A spin coater's motor turns its chuck at 5,000 rpm and draws vacuum through the same shaft. Stations run rearward from the mounting face.

- Chuck hub: 14 mm h6, shaft end at −52.
- Seal lip, 15 mm, at −1.5 to 0.
- Front bearing 17 x 12 from 6, held both ways; a 1 mm circlip fits in front.
- Rotor core: 20 H7 bore, 27 to 63.4, held by its fit alone.
- Rear bearing 15 x 11 from 68, pushed forward by 89 N.
- Encoder hub: 9 mm bore, 91.5 to 113.6, clamped by set screws at any angle.
- Seal lips, 8 mm, at 129 to 130.5 and 140.5 to 142, entered from the rear.
- Vacuum fitting from 153.
- Clear passage 3.5 mm or more.
- Loads: 200 N sideways at −26, 100 N on the end, 5.73 N m.
- Solvent vapour.
- 500 a year.

Three lip seals rub on this shaft in solvent vapour, so it is stainless 420, hardened to 50 HRC and ground between centres. It starts as gun-drilled bar with a 4 mm bore.

Diameters fall away from a 24 mm collar in both directions, so each part slides on from its own end. The collar's faces locate the front bearing at 18 mm and the rotor core at 27 mm. The core seat is 20.04 mm, a press fit; a keyway would unbalance the rotor.

The highest nominal bending stress is on the 15 mm land beside the front bearing: 200 N x 29.7 mm / 330 mm³ = 18 MPa.

Round reliefs 1 mm wide let the grinding wheel finish four seats up to their shoulders. The front tip tapers from 13.3 to 12 mm to lead the chuck on. The tail narrows from 8 to 6 mm over 4 mm, so that it opens the seal lips without cutting them.

CAD program (build123d, mm):

```python
"""Shaft."""

import math
from build123d import *

JOURNAL = 0.005  # k5 under a bearing
FRONT_BEARING = (17, 40, 12)  # 6203: bore, outside, width
REAR_BEARING = (15, 35, 11)  # 6202
SHAFT_SEAL = (15, 25, 5)  # this and the two 8 mm seals have PTFE lips, which run dry and bear the coater's solvents
VACUUM_SEAL = (8, 16, 7)
CIRCLIP_ROOT = 16.2
CIRCLIP_SLOT = 1.1
FRONT_T, RING_L, REAR_T = 16, 64, 7
REAR_AT = FRONT_T + RING_L
BACK_AT = REAR_AT + REAR_T
FRONT_BEARING_AT = 6
RETAINER_AT = FRONT_BEARING_AT + FRONT_BEARING[2]
STACK_AT = 30
REAR_BEARING_AT = 68
PILOT_H = 4
PILOT_AT = BACK_AT + PILOT_H
MAGNET_L = 15
ROW_L = MAGNET_L + 0.2
BALANCE_T = 3
CORE_BORE, CORE_TIGHT = 20, 0.04  # H7 on s6; a keyway would unbalance the rotor
CORE_AT, CORE_L = STACK_AT - BALANCE_T, 2 * (ROW_L + BALANCE_T)
SHAFT_D, SHAFT_OUT = 14, 52  # 14 h6 for the vacuum chuck's clamping hub
TIP_D, TAPER_D, TAPER_L, STEP_L, STEP_AT = 12, 13.3, 5, 1, -8  # a short cone steps up behind the tip's taper, and another to the seal's land
SHAFT_BORE, SHAFT_END, COLLAR_D, REAR_SHOULDER_D = 4, 149, 24, 19.5
JOURNAL_AT, ENCODER_AT, ENCODER_SEAT_D, SEAL_LAND_AT = 3.7, PILOT_AT + 0.5, 9, 116
SEAT_PLAY, TAIL_D, TAIL_L = 0.015, 6, 4  # the tail's 14 degree cone, its edge blended, opens the vacuum seal's lip, ISO 6194
SHAFT_OUTSIDE = [
    (TIP_D, -SHAFT_OUT), (TAPER_D, TAPER_L - SHAFT_OUT), (SHAFT_D, TAPER_L + STEP_L - SHAFT_OUT), (SHAFT_D, STEP_AT),
    (SHAFT_SEAL[0], STEP_AT + STEP_L), (SHAFT_SEAL[0], JOURNAL_AT),
    (FRONT_BEARING[0] + JOURNAL, JOURNAL_AT, 0.3), (FRONT_BEARING[0] + JOURNAL, RETAINER_AT), (COLLAR_D, RETAINER_AT, 0.3), (COLLAR_D, CORE_AT, 0.2),
    (CORE_BORE + CORE_TIGHT, CORE_AT), (CORE_BORE + CORE_TIGHT, CORE_AT + CORE_L), (REAR_SHOULDER_D, CORE_AT + CORE_L + 1), (REAR_SHOULDER_D, REAR_BEARING_AT),
    (REAR_BEARING[0] + JOURNAL, REAR_BEARING_AT), (REAR_BEARING[0] + JOURNAL, REAR_AT), (SHAFT_D, REAR_AT + 1), (SHAFT_D, ENCODER_AT, 0.3),
    (ENCODER_SEAT_D - SEAT_PLAY, ENCODER_AT), (ENCODER_SEAT_D - SEAT_PLAY, SEAL_LAND_AT - 1), (VACUUM_SEAL[0], SEAL_LAND_AT),
    (VACUUM_SEAL[0], SHAFT_END - TAIL_L, 0.5), (TAIL_D, SHAFT_END)]
CENTRE_D = 4.8  # 60 degree centres at both ends of the bore
RELIEF_W, RELIEF_DEEP = 1, 0.3  # round grinding reliefs at the shoulders
RELIEFS = [  # seat, station of the relief's middle
    (FRONT_BEARING[0], RETAINER_AT - RELIEF_W / 2), (CORE_BORE, CORE_AT + RELIEF_W / 2),
    (REAR_BEARING[0], REAR_BEARING_AT + RELIEF_W / 2), (ENCODER_SEAT_D, ENCODER_AT + RELIEF_W / 2)]
CIRCLIP_GROOVE = (CIRCLIP_ROOT, FRONT_BEARING_AT - CIRCLIP_SLOT, CIRCLIP_SLOT)


def outline(outside, inside):
    """The closed half section of a turned piece as (diameter, z) points, with its chamfers cut."""
    corners, points = outside + inside[::-1], []
    for k, (d, z, *chamfer) in enumerate(corners):
        if not chamfer:
            points.append((d, z))
            continue
        for d_next, z_next, *_ in (corners[k - 1], corners[(k + 1) % len(corners)]):
            share = chamfer[0] / math.hypot((d_next - d) / 2, z_next - z)
            points.append((d + (d_next - d) * share, z + (z_next - z) * share))
    return points


def half_section(outside, inside):
    with BuildSketch(Plane.XZ, mode=Mode.PRIVATE) as section:
        with BuildLine():
            Polyline([(d / 2, z) for d, z in outline(outside, inside)], close=True)
        make_face()
    return section.sketch


def groove_section(groove):
    root, z, width = groove
    return half_section([(root + 6, z), (root + 6, z + width)], [(root, z), (root, z + width)])


centre_l = (CENTRE_D - SHAFT_BORE) / 2 / math.tan(math.radians(30))
bore = [(CENTRE_D, -SHAFT_OUT), (SHAFT_BORE, centre_l - SHAFT_OUT), (SHAFT_BORE, SHAFT_END - centre_l), (CENTRE_D, SHAFT_END)]
with BuildPart() as shaft:
    revolve(half_section(SHAFT_OUTSIDE, bore), Axis.Z)
    revolve(groove_section(CIRCLIP_GROOVE), Axis.Z, mode=Mode.SUBTRACT)
    with BuildSketch(Plane.XZ):
        with Locations([(seat / 2 - RELIEF_DEEP + RELIEF_W, z) for seat, z in RELIEFS]):
            SlotOverall(2 * RELIEF_W, RELIEF_W)
    revolve(axis=Axis.Z, mode=Mode.SUBTRACT)

result = shaft.part
```
